Please design the rotating output member of a planetary gearbox: it collects the force of three planets and drives the customer's hub. Measure from the mounting flange, plus outwards.

- Hub: 32 mm shaft ending at +65, key 10 x 8 x 40 centred at +41, M12 end thread.
- Seal for a 50 mm land, between +4 and +12.
- Front bearing cone: bore 50, back at −18, pressed on over the seal land. Rear cone: bore 40, from −55 to −74.
- Planets: 36.25 mm across, 22 wide, centred at −37 on a 28.8 mm radius, with a 1 mm washer each side. Their pins go in from the rear, 14.32 mm across in front and 14.82 behind, and end at −19.9.
- The 26.5 mm sun enters from the rear as far as −25.
- Ring teeth surround it at 89 mm; screw heads behind −51 reach in to 83 mm.

It carries 230 Nm, 460 in a stop, and 3,000 N sideways at mid-key or in thrust. 400 a year.

Shaft and cage are one piece of 42CrMo4, so no joint lies between them. It is turned, its windows and keyway are milled, the seal land is hardened and the seats are ground.

The cage is 80 mm across, 1.5 mm inside the screw heads. Three windows, 24.2 x 42 mm, open to the rim so that planets and washers slide in radially with 0.2 mm of end play. Solid posts between them join the two cheeks.

Pin holes are 14.8 mm through the rear cheek and 14.3 mm, 5 deep, in the front one, so each pin is 0.02 tight at both ends. A 5 mm hole through each floor vents it and takes a drift. A 28 mm bore admits the sun and leaves 6 mm of wall under the rear cone.

The seal land is 49.95 mm, so the front cone passes without scoring it. At the keyway's inner end 27 mm remains: 16 x 460,000 / (π x 27³) = 119 MPa.

CAD program (build123d, mm):

```python
"""Output carrier."""

from math import cos, radians, sin
from build123d import *

PRESS = 0.02
EDGE, ROOT = 0.5, 1
THREADS = {4: (0.7, 3.3, 4.5, 7), 6: (1, 5, 6.6, 10), 8: (1.25, 6.8, 9, 13), 12: (1.75, 10.2, 13.5, 18), 14: (1.5, 12.5, 15.5, 21)}
TAP_LEAD = 3  # pitches of drilled hole under a thread
OUTPUT_LIP_LEAD = (1.4, 2.5)
FRONT_BEARING, REAR_BEARING = (50, 80, 20, 20, 15.5), (40, 68, 19, 19, 14.5)  # 32010 X and 32008 X
OUTPUT_SEAL = (50, 85, 8)
SHAFT_D, SHAFT_END, SHAFT_CHAMFER, LAND_END = 32, 65, (1, 1), 14
LAND_D, LAND_START = OUTPUT_SEAL[0] - 0.05, 3  # the front bearing passes over the seal land without scoring it
END_THREAD, END_DEPTH, END_SINK = 12, 28, 15  # M12 under a plain 60 degree centre, depth
OUTPUT_KEY, OUTPUT_KEY_AT = (10, 8, 40, 5), 41  # DIN 6885 A: width, height, length, depth in the shaft
PLANETS = 3
ORBIT = 28.8  # wider than standard: the profiles of sun and ring are shifted outward to suit, which eases the sun's flanks
PLANET_W = 22
PIN_D = 14.3
PIN_HEAD_D = 14.8
PIN_DEPTH = 5
KNOCK_OUT = 5
END_PLAY = 0.2
THRUST_WASHER = (14.5, 26, 1)
CARRIER_D, SHOULDER_D, REAR_SHOULDER_D, SUN_ROOM = 80, 58, 47, 28
FRONT_BEARING_AT, REAR_BEARING_AT = -18, -55  # the shoulders that the cones bear on
REAR_CUP_AT = REAR_BEARING_AT - REAR_BEARING[2]
CAGE_FRONT, CAGE_BACK, HUB_END = FRONT_BEARING_AT - 0.5, REAR_BEARING_AT + 1, REAR_CUP_AT + 0.5
GEARS_AT, WINDOW_W, WINDOW_R, WINDOW_FLOOR = -37, 42, 5.5, 6
WINDOW_H = PLANET_W + 2 * THRUST_WASHER[2] + END_PLAY
PIN_END = GEARS_AT + WINDOW_H / 2 + PIN_DEPTH
TEETH_FRONT = GEARS_AT + PLANET_W / 2 + 1


def outside(start, *steps):
    """The contour of a stepped outside, downward from z = start; each step is (diameter, the z where it ends, its lead-in if any)."""
    return stepped(start, steps, 1)


def stepped(start, steps, side):
    """Points as (diameter, z), with a chamfer on the ends and on each standing corner that has room for one."""
    points = []
    for k, (d, end, *lead) in enumerate(steps):
        room = lambda n: EDGE * (n in (-1, len(steps)) or side * (d - steps[n][0]) > 3 and start - end > 2)
        (wide, long), foot = lead[0] if lead else [room(k - 1)] * 2, room(k + 1)
        points += [(d - 2 * side * wide, start)] * bool(wide) + [(d, start - long), (d, end + foot)] + [(d - 2 * side * foot, end)] * bool(foot)
        start = end
    return points


CARRIER_OUT = outside(SHAFT_END, (SHAFT_D, LAND_END, SHAFT_CHAMFER), (LAND_D, LAND_START, OUTPUT_LIP_LEAD),
                      (FRONT_BEARING[0] + PRESS, FRONT_BEARING_AT), (SHOULDER_D, CAGE_FRONT), (CARRIER_D, CAGE_BACK),
                      (REAR_SHOULDER_D, REAR_BEARING_AT), (REAR_BEARING[0] + PRESS, HUB_END))
UP, DOWN = (Align.CENTER, Align.CENTER, Align.MIN), (Align.CENTER, Align.CENTER, Align.MAX)


def polar(r, angle):
    return r * cos(angle), r * sin(angle)


def circle_of(d, count=4, start=0):
    return [polar(d / 2, radians(start + 360 * k / count)) for k in range(count)]


def turned(out, bore=None):
    bore = bore or [(0, out[0][1]), (0, out[-1][1])]
    with BuildSketch(Plane.XZ) as half:
        Polygon(*[(d / 2, z) for d, z in bore + out[::-1]], align=None)
    revolve(half.sketch, Axis.Z)


def round_shoulder(z):
    fillet(edges().filter_by(GeomType.CIRCLE).filter_by_position(Axis.Z, z - 0.1, z + 0.1).sort_by(SortBy.RADIUS)[0], ROOT)


def tapped(size, depth):
    pitch, drill = THREADS[size][:2]
    for d, deep in ((size, depth), (drill, depth + TAP_LEAD * pitch)):
        bored(d, deep)


def bored(d, depth):
    Cylinder(d / 2, depth, align=DOWN, mode=Mode.SUBTRACT)


def key_seat(key, shaft_d, at):
    return Plane((shaft_d / 2 - key[3], 0, at), x_dir=(0, 0, 1), z_dir=(1, 0, 0))


def keyway(key, shaft_d, at):
    add(key_seat(key, shaft_d, at) * make_key((key[0] - PRESS, *key[1:])), mode=Mode.SUBTRACT)


def make_key(key):
    with BuildPart() as bar:
        with BuildSketch():
            SlotOverall(key[2], key[0])
        extrude(amount=key[1])
    return bar.part


with BuildPart() as carrier:
    turned(CARRIER_OUT)
    round_shoulder(LAND_END)
    with Locations(Location((0, 0, HUB_END), (180, 0, 0))):
        bored(SUN_ROOM, TEETH_FRONT + 1 - HUB_END)
    with BuildSketch(*[Plane((x, y, GEARS_AT), x_dir=(0, 0, 1), z_dir=(x, y, 0)) for x, y in circle_of(2 * WINDOW_FLOOR, PLANETS)]):
        RectangleRounded(WINDOW_H, WINDOW_W, WINDOW_R)
    extrude(amount=CARRIER_D / 2, mode=Mode.SUBTRACT)
    with Locations((0, 0, PIN_END)), PolarLocations(ORBIT, PLANETS):
        bored(PIN_D, PIN_END - GEARS_AT)
        Cylinder(KNOCK_OUT / 2, FRONT_BEARING_AT - PIN_END, align=UP, mode=Mode.SUBTRACT)  # vents the hole and takes a drift
    with Locations((0, 0, GEARS_AT)), PolarLocations(ORBIT, PLANETS):
        bored(PIN_HEAD_D, GEARS_AT - REAR_BEARING_AT)
    keyway(OUTPUT_KEY, SHAFT_D, OUTPUT_KEY_AT)
    with Locations((0, 0, SHAFT_END)):
        tapped(END_THREAD, END_DEPTH)
        CounterSinkHole(END_THREAD / 2, END_SINK / 2, END_DEPTH, 60)

result = carrier.part
```
